We need the cover that closes a worm housing in a prosthetic thumb drive and holds the gearmotor on its outside; 150 a year.

Origin on the worm's axis, in the housing's flat face. Behind the cover sits an 11 mm bearing: the outer ring begins at 9.4 mm diameter, the inner ring ends at 6.5 mm and turns. The cover must keep the outer ring in, with 0.05 mm of end play, against a thrust of 320 N.

The motor has a 4 mm boss, a 3 mm shaft and two M1.6 threads at (±4.5, 0). The housing offers M2 threads at (1.2, 7.5) and (-7.9, 6.0). At (5.3, -4.8) it has a 2.2 mm through hole, and a screw can only come from the far side.

A chassis plate lies at u = 7.2. The motor's shaft can spare 2.5 mm for the cover. Dry, greasy, no dirt.

The cover is a thin plate that has to stay flat: if it bows under 320 N, the worm floats by more than its 0.05 mm. Stainless 304 is nearly three times as stiff as aluminium, and a thread in it holds in only 2 mm. So it is a 2 mm sheet, laser-cut, with the motor's seat made in a jig.

Screws stand on both sides of the bearing, so the thrust doesn't pry the plate open like a lid. Two pass through 2.2 mm holes into the housing. The third comes from the far side, so its M2 thread is in the plate.

The motor's screws lie right under the bearing's outer ring. Their countersinks let the heads sit 0.2 mm deep, and the ring rests flat. The centre hole is 4.1 mm for the boss, and opens to 6.8 mm on the bearing side to free the inner ring. The upper edge stays 0.1 mm clear of the chassis plate.

The model, in OpenSCAD:

```openscad
/*
Swing motor plate.

The motor's side lies on z = 0 and z points into the housing, so the housing's flat face, the brief's origin, is at z = 2.
*/

$fn = 96;
eps = 0.01;

GEARBOX = 9;
MOTOR_CAN = 15;
ENCODER = 5;
MOTOR_HOLES = 9;
MOTOR_BOSS = 4;
MOTOR_PLATE = 2;  // thickness
MOTOR_SINK = 0.2;  // screw heads lie this deep
RING_RELIEF = 6.8;  // countersink that frees the bearing's inner ring
BEARING_W = 3;
FRAME_TOP = 8.5;
MODULE = 0.7;
TEETH = 25;
WORM_D = 8;
WHEEL_W = 5;
LEAD_ANGLE = asin(MODULE / WORM_D);
WORM_LEAD = PI * MODULE / cos(LEAD_ANGLE);
WHEEL_PITCH_R = TEETH * WORM_LEAD / (2 * PI);
CENTRES = WORM_D / 2 + WHEEL_PITCH_R;
WORM_HALF = 6.5;  // half the worm's length between its bearings
WORM_END = WORM_HALF + BEARING_W;
WORM_WALL = 6.4;
SWING_Z = -11.5;
THUMB_Y = 63;
CRADLE_WALL = 2.5;
CRADLE_REAR = -WORM_END - MOTOR_PLATE - GEARBOX - MOTOR_CAN - ENCODER - 0.5 - CRADLE_WALL;
SWING_Y = THUMB_Y + CRADLE_REAR - WHEEL_W / 2;  // the swing worm's axis
PLATFORM_FRONT = SWING_Y + WORM_WALL + 0.3;
// two behind the worm; one before it, right through the housing into the plate
SWING_PLATE_SCREWS = [[9.5, 2.5], [11, -6.6]];
SWING_TIE_SCREW = [21.8, 6.6];

SWING_WORM_Z = SWING_Z + CENTRES;

module swing_plate_outline() {
    top = FRAME_TOP - 0.1 - SWING_WORM_Z;
    front = SWING_Y - PLATFORM_FRONT;
    offset(r = 1.5) offset(delta = -1.5)
        polygon([[top, front], [top, 9.8], [-10.2, 9.8], [-10.2, 3], [-6, front]]);
}

// A screw spot, given as housing y and z, on the plate
module screw_hole(spot, d) {
    translate([spot[1] - SWING_WORM_Z, SWING_Y - spot[0]])
        circle(d = d);
}

module plate() {
    linear_extrude(MOTOR_PLATE)
        difference() {
            swing_plate_outline();
            for (spot = SWING_PLATE_SCREWS)
                screw_hole(spot, 2.2);
            screw_hole(SWING_TIE_SCREW, 2);
        }
}

// Through hole with a 90 degree countersink in the plate's upper face
module countersunk_hole(r, sink_r) {
    rotate_extrude()
        polygon([
            [0, -eps],
            [r, -eps],
            [r, MOTOR_PLATE - (sink_r - r)],
            [sink_r + eps, MOTOR_PLATE + eps],
            [0, MOTOR_PLATE + eps]
        ]);
}

difference() {
    plate();
    countersunk_hole(MOTOR_BOSS / 2 + 0.05, RING_RELIEF / 2);
    for (side = [-1, 1])
        translate([side * MOTOR_HOLES / 2, 0, 0])
            countersunk_hole(0.9, 1.5 + MOTOR_SINK);
}
```
